- The visible white hood over the nose of a robotic lawn mower.
- Positions in mm: x forward from the drive axle, y from the centreline (right is negative), z up from the lawn.
- It stands on the chassis top, which offers a seat at z 186 across the nose and a ledge at z 172 along each side, near y ±171.
- Its rear edge meets other covers along (282, 48), (307, 141), (292, 163), (164, 168) and (135, 181), and the same on the other side.
- Below it a bumper with its top at z 128 moves 5 mm each way and mustn't touch it.
- A charging dock reaches contacts on the right side at x 216 and 296, y −220, z 159.
- Owners will grab the mower by its nose: half of 14.1 kg, so 70 N.
- Full sun, rain and a garden hose. No fixing may show from above.
- 20,000 a year.

This is a large white surface that lives in the sun, so it is injection moulded in ASA, which holds its colour outdoors. The wall is 3 mm thick.

Twelve bosses reach down from the inside, six to the seat at z 186 and six to the side ledges at z 172. Screws enter them from below, so none shows. A 70 N pull at the nose acts 128 mm ahead of the foremost screws, and so levers on them: if all twelve bosses give alike, the six at the front carry about 140 N together, the foremost two 31 N each, while the four rearmost are pressed onto their ledges.

The hem runs at z 137 round the nose, 9 mm above the bumper, and rises to z 150 along the sides. A lip 4 mm high and 0.8 proud follows it.

The rear edge is set back by about 0.3 mm, half of a 0.6 mm seam. On the right side an arch is cut through the wall up to z 173, which opens the way to both contacts; a raised brow frames it. Inside and outside both draw vertically, so the mould opens in one direction.

CAD program (build123d, mm):

```python
"""Front cover."""

import functools
import math
from build123d import *

SHELL = 3
SEAM = 0.6
DRAFT = 1
BOSS_M = 7.5
PILOT_M = 2.85
SIDES = (-1, 1)  # right, left


def paired(places):
    """Each place and its twin on the other side."""
    return [(x, side * y) for x, y in places for side in (SIDES if y else (1,))]


def whole(half):
    """A symmetric outline from its left half, listed from tail to nose."""
    return [(x, -y, *r) for x, y, *r in half] + [c for c in half[::-1] if c[1]]


def oblong(x0, x1, y0, y1, r=0):
    return [(x0, y0, r), (x1, y0, r), (x1, y1, r), (x0, y1, r)]


SKIN_HALF, SKIN_FOOT = 201, 145
SKIN_PLAN = whole([(-60, SKIN_HALF), (374, SKIN_HALF, 70), (455, 86, 75), (463, 0, 300)])
CROWN_X, CROWN_Z, CROWN_R, CROWN_ACROSS = 265, 209, 308, 1300
FLANK_RISE, FLANK_RUN, CREASE = 78, 41, 1.6
PANEL_HALF = 48
TRAY_Z = 186
LEDGE_Z = 172
COVER_EDGE = [(282, PANEL_HALF), (307, 141), (292, 163), (164, 168), (135, 181), (168, 207)]  # the white cover's rear edge
COVER_HEM = [(120, 150), (330, 150, 200), (400, 137, 200), (480, 137)]
HEM_HIGH, HEM_PROUD = 4, 0.8  # the lip along the hem
ARCH = [(158, 140), (196, 173, 8), (318, 173, 8), (365, 139)]
BROW = [(143, 130), (194, 182, 8), (321, 182, 8), (383, 130)]
COVER_SCREWS = paired([(312, 147), (335, 74), (301, 72)])
ARM_SCREWS = paired([(178, 172.5), (238, 171), (274, 170)])
SIDE_VIEW = Plane.XZ  # sketch x, z; its normal points to the right side of the mower


def lean(height, angle=DRAFT):
    return abs(height) * math.tan(math.radians(angle))


def outline(corners, inset=0):
    """A closed wire through corners (x, y) or (x, y, radius), set in by inset."""
    if sum(a[0] * b[1] - b[0] * a[1] for a, b in zip(corners, corners[1:] + corners[:1])) < 0:
        corners = corners[::-1]
    points, bends = [Vector(*c[:2]) for c in corners], []
    for k, p in enumerate(points):
        a, b = (p - points[k - 1]).normalized(), (points[(k + 1) % len(points)] - p).normalized()
        turn = math.atan2(a.cross(b).Z, a.dot(b))
        inward = Vector(-a.Y - b.Y, a.X + b.X).normalized()
        p += inward * inset / math.cos(turn / 2)
        if len(corners[k]) > 2 and corners[k][2]:
            r = max(corners[k][2] - math.copysign(1, turn) * inset, 0.5)
            run = r * abs(math.tan(turn / 2))
            bends.append((p - a * run, p + inward * math.copysign(r / math.cos(turn / 2) - r, turn), p + b * run))
        else:
            bends.append((p,))
    edges = []
    for bend, following in zip(bends, bends[1:] + bends[:1]):
        edges += [Edge.make_three_point_arc(*bend)] if len(bend) > 1 else []
        edges.append(Edge.make_line(bend[-1], following[0]))
    return Wire(edges)


def stepped(corners, levels, plane=Plane.XY):
    """A ruled loft of one outline through levels (inset, height)."""
    return Solid.make_loft([plane.offset(z) * outline(corners, inset) for inset, z in levels], ruled=True)


def drafted(corners, z0, z1, inset=0, angle=DRAFT, plane=Plane.XY):
    """An extrusion that narrows from z0 toward z1."""
    return stepped(corners, [(inset, z0), (inset + lean(z1 - z0, angle), z1)], plane)


def slab(corners, z0, z1, inset=0, plane=Plane.XY):
    return Solid.extrude(plane.offset(z0) * Face(outline(corners, inset)), plane.z_dir * (z1 - z0))


def post(at, z0, z1, d, angle=0.7, plane=Plane.XY):
    """A round boss from its root z0 to its tip z1, where it is d across."""
    radii = (d / 2 + lean(z1 - z0, angle), d / 2)
    return plane.location * Pos(*at, min(z0, z1)) * Solid.make_cone(*(radii if z1 > z0 else radii[::-1]), abs(z1 - z0))


def cored(at, mouth, end, d, plane=Plane.XY):
    """A moulded hole that is d across at its mouth and narrows toward its end."""
    return post(at, mouth, end, d - 2 * lean(end - mouth, 0.6), 0.6, plane)


def boss(at, z0, z1, d=BOSS_M, pilot=PILOT_M):
    """A screw boss from its root z0 to its tip z1."""
    return post(at, z0, z1, d) - cored(at, z1, z0, pilot)


def faceted(body, facets, wall=0, twin=True):
    """Cuts away what lies above each plane through three points, and above its twin on the other side."""
    for points in facets:
        for side in SIDES if twin and any(p[1] for p in points) and not square_to_x(points) else (1,):
            a, b, c = (Vector(x, side * y, z) for x, y, z in points)
            up = (b - a).cross(c - a).normalized()
            up *= math.copysign(1, up.Z)
            body = body.split(Plane(a - up * wall, z_dir=up), Keep.BOTTOM)
    return body


def square_to_x(points):
    a, b, c = map(Vector, points)
    return abs((b - a).cross(c - a).Y) < 1e-6


def joined(*shapes):
    return shapes[0].fuse(*shapes[1:]).solid()


def blend(values, soft):
    """The least of the values, with the change from one to the next rounded."""
    least = min(values)
    return least - soft * math.log(sum(math.exp((least - v) / soft) for v in values))


def skin_height(x, y):
    """A crowned hood between flanks that rise from the sides and from the two cheeks of the nose."""
    (x0, y0, _), (x1, y1, _) = SKIN_PLAN[-2], SKIN_PLAN[-3]
    cheek = ((x0 - x) * (y0 - y1) + (y0 - abs(y)) * (x1 - x0)) / math.hypot(x1 - x0, y1 - y0)
    inset = blend([SKIN_HALF - abs(y), cheek], 4)
    flank = SKIN_FOOT + FLANK_RISE * (1 - math.exp(-inset / FLANK_RUN) if inset > 0 else inset / FLANK_RUN)
    ahead = x - CROWN_X
    fall = CROWN_R - math.sqrt(CROWN_R**2 - ahead**2) if ahead > 0 else 9 * (ahead / 290) ** 4
    return blend([flank, CROWN_Z - fall - y * y / (2 * CROWN_ACROSS)], CREASE)


@functools.cache
def skin(wall, stations):
    """The top's outer body, lofted through sections at those stations, or the room under that wall."""
    def point(x, y):
        slope = math.hypot(skin_height(x + 0.5, y) - skin_height(x - 0.5, y), skin_height(x, y + 0.5) - skin_height(x, y - 0.5))
        return Vector(x, y, skin_height(x, y) - wall * math.hypot(1, slope))

    across, sections = [*range(-210, -70, 14), *range(-70, 70, 35), *range(70, 211, 14)], []
    for x in stations:
        top = [point(x, y) for y in across]
        foot = [top[-1], Vector(x, across[-1], -60), Vector(x, across[0], -60), top[0]]
        sections.append(Wire([Edge.make_spline(top, parameters=across), *(Edge.make_line(a, b) for a, b in zip(foot, foot[1:]))]))
    return Solid.make_loft(sections)


def front_skin(wall):
    return skin(wall, (120, 170, 220, 260, 290, *range(310, 471, 16)))


def shell(wall):
    return front_skin(wall) & drafted(SKIN_PLAN, 130 - wall, 230, wall - 0.5, 3)

def body(wall):
    brow = slab(BROW, 150, 210, wall, SIDE_VIEW) & drafted(oblong(150, 370, -SKIN_HALF + 2.5, -160), 130, 200, wall, 1)
    return joined(shell(wall), faceted(brow, [((0, -197, 179), (9, -197, 179), (0, -176, 189))], wall, twin=False))

bosses = [boss(at, 215, TRAY_Z) for at in COVER_SCREWS] + [boss(at, 200, LEDGE_Z) for at in ARM_SCREWS]
lip = shell(-HEM_PROUD) & slab([*((x, z + HEM_HIGH, *bend) for x, z, *bend in COVER_HEM), (480, 132), (120, 132)], -230, 230, plane=SIDE_VIEW)
with BuildPart() as cover:
    add([body(0), lip])
    add(body(SHELL).cut(*bosses), mode=Mode.SUBTRACT)
    add(drafted(whole([*COVER_EDGE, (COVER_EDGE[-1][0], 230), (490, 230)]), 125, 215, SEAM / 2 - lean(70)), mode=Mode.INTERSECT)
    add(slab([*COVER_HEM, (480, 100), (120, 100)], -230, 230, plane=SIDE_VIEW), mode=Mode.SUBTRACT)
    add(slab(ARCH, 178, 230, plane=SIDE_VIEW), mode=Mode.SUBTRACT)  # over the charging contacts

result = cover.part
```
